Water at 10 m depth must not get past a cable's outer sheath, which may be anything from 16.9 to 26 mm, and this part seals on it. The datum is the floor of a recess in a brass nut, 32.4 mm across and 2 deep, with a 45° seat ahead of it that narrows from 29.5 to 26.5 mm. Behind lies a ring of 18 hinged fingers: its 32 mm hoop presses from 1 mm behind the datum, and the fingers' inner faces run from 29 mm there to 29.3 mm at 13.5, then open out to 31.4 mm at 14.6. The fingers swing inward to close the seal and must carry it along when they are taken off. Service is -60 to +80 °C, and the yearly number is 20,000.

Silicone stays soft at -60 °C and can close by 4.65 mm a side if the wall is thin. The sleeve is therefore only 1.2 to 1.35 mm thick, with a 26.6 mm bore, and follows the fingers' inner faces.

The sealing is done by a round bead, 2.6 mm thick with a 26.2 mm bore, centred 15.2 mm behind the datum. There the fingers have opened out, so the 31.4 mm bead sits behind their edges and the seal comes away with them.

At the front, a 45° heel centres the part in the nut's seat. The flange, 32 mm across and 1 thick, lies in the recess under the hoop. A ridge 0.25 mm high on its face is pressed flat by the fingers' thrust and seals against the brass.

The part is compression moulded and parted at its ends, so the bore that touches the cable has no flash.

The part in OpenSCAD (millimetres):

```openscad
// Sheath seal.

$fn = 180;

PASSAGE_D = 26.5;  // the brass nut's bore ahead of its seat, which passes a 26 sheath
SEAT_L = 1.5;  // a 45 degree seat centres the seal's heel
SEAT_D = PASSAGE_D + 2 * SEAT_L;
BEAD_BORE = 26.2;
BEAD = 2.6;
BEAD_AT = 15.2;
SLEEVE_BORE = 26.6;
HEEL_L = 1;
FLANGE_D = 32;
FLANGE_L = 1;
RIDGE_D = 30.8;  // the fingers' thrust presses it flat on the brass nut
RIDGE_R = 0.5;
RIDGE_H = 0.25;
ROOT_D = 29;  // the thin, even sleeve on which the fingers lie
WAIST_D = 29.3;
HINGE_R = 0.4;
CATCH_AT = 12.5;

// The fillet between the flange and the slightly leaning sleeve, as [radius, z].
function hinge(steps = 24) =
    let (
        lean = atan((WAIST_D - ROOT_D) / 2 / CATCH_AT),
        x = ROOT_D / 2 + HINGE_R * (1 + sin(lean)) / cos(lean),
        z = FLANGE_L + HINGE_R
    )
    [for (i = [0 : steps])
        let (a = 270 - i * (90 + lean) / steps)
        [x + HINGE_R * cos(a), z + HINGE_R * sin(a)]];

module section() {
    // heel, flange and sleeve
    polygon(concat(
        [
            [SLEEVE_BORE / 2, -HEEL_L],
            [SEAT_D / 2 - HEEL_L, -HEEL_L],
            [SEAT_D / 2, 0],
            [FLANGE_D / 2, 0],
            [FLANGE_D / 2, FLANGE_L]
        ],
        hinge(),
        [
            [WAIST_D / 2, FLANGE_L + CATCH_AT],
            [WAIST_D / 2, BEAD_AT],
            [SLEEVE_BORE / 2, BEAD_AT]
        ]
    ));
    translate([(BEAD_BORE + BEAD) / 2, BEAD_AT])
        circle(d = BEAD);
    translate([RIDGE_D / 2, RIDGE_R - RIDGE_H])
        circle(r = RIDGE_R);
}

module seal() {
    rotate_extrude()
        section();
}

seal();
```
